The output gear of a right-angle gearbox turns at 39.5 rpm with 250 Nm, either way, driven 7.8:1 by a five-tooth left-hand hypoid pinion. Stations run along the output axis from the plane of the pinion's axis, which passes 26 mm to one side; at 46 mm along it the pinion has 10.15 mm pitch and 13.2 mm tip radius, growing on a 7.4° cone, with a 52° spiral, and its teeth span 31 to 60 mm. The gear sits on a 55.03 mm shaft seat against a 61 mm collar that ends at 13.5 mm, with a supporting ring at 45 mm and a 16 mm key, 4 mm proud, from 3.5 to 43.5 mm. It has to pass through a 128 mm bore, and 4,000 a year are planned.

Five times 7.8 is 39 teeth. They lie between 44 and 63 mm radius, so the 126 mm gear passes the bore with 1 mm all round. At the mean radius the tooth force is 250 Nm / 53.5 mm = 4.7 kN.

The gaps follow the path of the pinion's teeth, with 0.11 mm of backlash and flanks eased by 0.03 mm at both ends, so that contact stays off the edges. Behind the teeth the disc reaches back to 24 mm, then a 76 mm hub runs on to 45 mm.

A wide disc with a slim hub wastes much bar, so I forge the blank in 20MnCr5, turn it, mill the teeth and carburise them. The 55 mm bore is shrunk on by 0.03 mm. The key alone would carry 9.1 kN on 22 x 4 mm, or 103 MPa.

The part in build123d (millimetres):

```python
"""Ring gear. z = 0 is the pinion's axis."""

from math import acos, asin, atan2, cos, degrees, hypot, radians, sin, tan
from build123d import *

LEAD_ANGLE, BORE_LEAD, SHAFT_LEAD = 30, 1.2, 3.2  # lead-ins for seals and bearings, DIN 3760
OUT_BEARING = (50, 80, 16)
OUT_SPACER = (50.1, 62, 3)
SEAT_Y = 64
BEARING_Y = SEAT_Y - OUT_BEARING[2]
RING_BORE, RING_HUB_D, RING_HUB_Y, RING_BACK_Y = 55, 76, (13.5, BEARING_Y - OUT_SPACER[2]), 24
RING_KEYWAY = (16, 4.3)
RING_KEY_TURN = 90
CENTRES = 38
INPUT_Z = 12
OFFSET = CENTRES - INPUT_Z
HYPOID_TEETH, RING_TEETH, RING_R = 5, 39, (44, 63)
MEAN_X = 46
PITCH_R = 10.15
TIP_R = 13.2
BASE_R = {-1: 8.7, 1: 7.2}  # the offset asks for unequal pressure angles on the two flanks
CONE_ANGLE, SPIRAL, TOOTH_ANGLE, TIP_CLEAR, RING_BACKLASH = 7.4, 52, 45, 0.45, 0.11
RING_CROWN = 0.03  # each flank falls away by this at toe and heel
FLANK_SHARE = 0.94
ROOT_ARC = 0.8
RING_FACE_Y = (7.95, 10.55)  # tooth tops at toe and heel
RING_RECESS = [(RING_R[0], RING_FACE_Y[0]), (RING_R[0], RING_HUB_Y[0])]
RING_BACK = [(RING_R[1], RING_BACK_Y - 1), (RING_R[1] - 1, RING_BACK_Y)]
RING_HUB = [(RING_HUB_D / 2 + 3, RING_BACK_Y), (RING_HUB_D / 2, RING_BACK_Y + 3), (RING_HUB_D / 2, RING_HUB_Y[1] - 1),
            (RING_HUB_D / 2 - 1, RING_HUB_Y[1])]


def contour(steps, edge=0.5, bore=False, leads=()):
    """(r, z) along steps of (diameter, from, to), with a chamfer on each edge that stands out, and lead-ins at the ends 0 or -1."""
    way, points = -1 if bore else 1, []
    for i, (d, z0, z1) in enumerate(steps):
        a, b = (min(edge, max(way * (d - steps[k][0]) / 2, 0)) if 0 <= k < len(steps) else edge for k in (i - 1, i + 1))
        points += [(d / 2 - way * a, z0), (d / 2, z0 + a), (d / 2, z1 - b), (d / 2 - way * b, z1)]
    for end in leads:
        inward, lead = -1 if end else 1, BORE_LEAD if bore else SHAFT_LEAD
        r, z = steps[end][0] / 2, points[end][1]
        points[end], points[end + inward] = (r - way * lead * tan(radians(LEAD_ANGLE)), z), (r, z + inward * lead)
    return list(dict.fromkeys(points))


def turned(points):
    """The solid between a contour and the Z axis."""
    with BuildPart() as body:
        with BuildSketch(Plane.XZ):
            Polygon((0, points[0][1]), *points, (0, points[-1][1]), align=None)
        revolve(axis=Axis.Z)
    return body.part


def keyway(bore, size, z0, z1):
    """A hub's keyway, on the +X side."""
    with BuildPart() as slot:
        with Locations((0, 0, z0)):
            Box(bore / 2 + size[1], size[0], z1 - z0, align=(Align.MIN, Align.CENTER, Align.MIN))
    return slot.part


def involute(base, r):
    angle = acos(min(base / r, 1))
    return tan(angle) - angle


def growth(x):
    return 1 + (x - MEAN_X) * tan(radians(CONE_ANGLE)) / PITCH_R


def twist(x):
    return (MEAN_X - x) * tan(radians(SPIRAL)) / PITCH_R


def hypoid_flank(side, r):
    return side * (radians(TOOTH_ANGLE / 2) + involute(BASE_R[side], PITCH_R) - involute(BASE_R[side], r))


def swept(r, y):
    """The angles between which one pinion tooth, with clearance, backlash and crowning, sweeps the ring's circle of radius r at station y."""
    angles = []
    for k in range(-600, 600):
        angle = asin(OFFSET / r) + k / 1500
        x, across = r * cos(angle), OFFSET - r * sin(angle)
        reach = hypot(y, across) / growth(x)
        if reach <= TIP_R + TIP_CLEAR:
            angles += [angle + (atan2(across, y) - twist(x) - hypoid_flank(s, reach)) * HYPOID_TEETH / RING_TEETH for s in (-1, 1)]
    ease = RING_BACKLASH / 2 + RING_CROWN * ((2 * r - sum(RING_R)) / (RING_R[1] - RING_R[0])) ** 2
    return min(angles) - ease / r, max(angles) + ease / r


def gap_foot(r):
    """Where the ring's flanks give way to its round root."""
    path = [asin(OFFSET / r) - k / 1000 for k in range(100)]
    return FLANK_SHARE * max((((TIP_R + TIP_CLEAR) * growth(r * cos(a))) ** 2 - (OFFSET - r * sin(a)) ** 2) ** 0.5 for a in path)


def gap_section(r):
    foot = gap_foot(r)
    middle = sum(swept(r, foot)) / 2
    levels = [foot * (1 - k / 20) for k in range(8)]
    with BuildSketch(Plane.YZ.rotated((0, 0, degrees(middle))).offset(r)) as gap:
        with BuildLine():
            left, right = (Spline(*[(r * tan(swept(r / cos(swept(r, y)[side] - middle), y)[side] - middle), y) for y in levels]) for side in (0, 1))
            SagittaArc(left @ 0, right @ 0, ROOT_ARC)
            Line(left @ 1, right @ 1)
        make_face()
    return gap.sketch.face()


def ring_gap():
    """One tooth gap of the ring gear, conjugate to the pinion."""
    sections = [gap_section(RING_R[0] - 3 + (RING_R[1] - RING_R[0] + 6) * k / 5) for k in range(6)]
    with BuildPart() as gap:
        loft(sections)
    return gap.part


gap = ring_gap()
with BuildPart() as gear:
    add(turned([*RING_RECESS[::-1], (RING_R[1], RING_FACE_Y[1]), *RING_BACK, *RING_HUB]))
    add(turned(contour([(RING_BORE, *RING_HUB_Y)], bore=True)), mode=Mode.SUBTRACT)
    add(keyway(RING_BORE, RING_KEYWAY, *RING_HUB_Y), mode=Mode.SUBTRACT)
    with PolarLocations(0, RING_TEETH, -RING_KEY_TURN):
        add(gap, mode=Mode.SUBTRACT)

result = gear.part
```
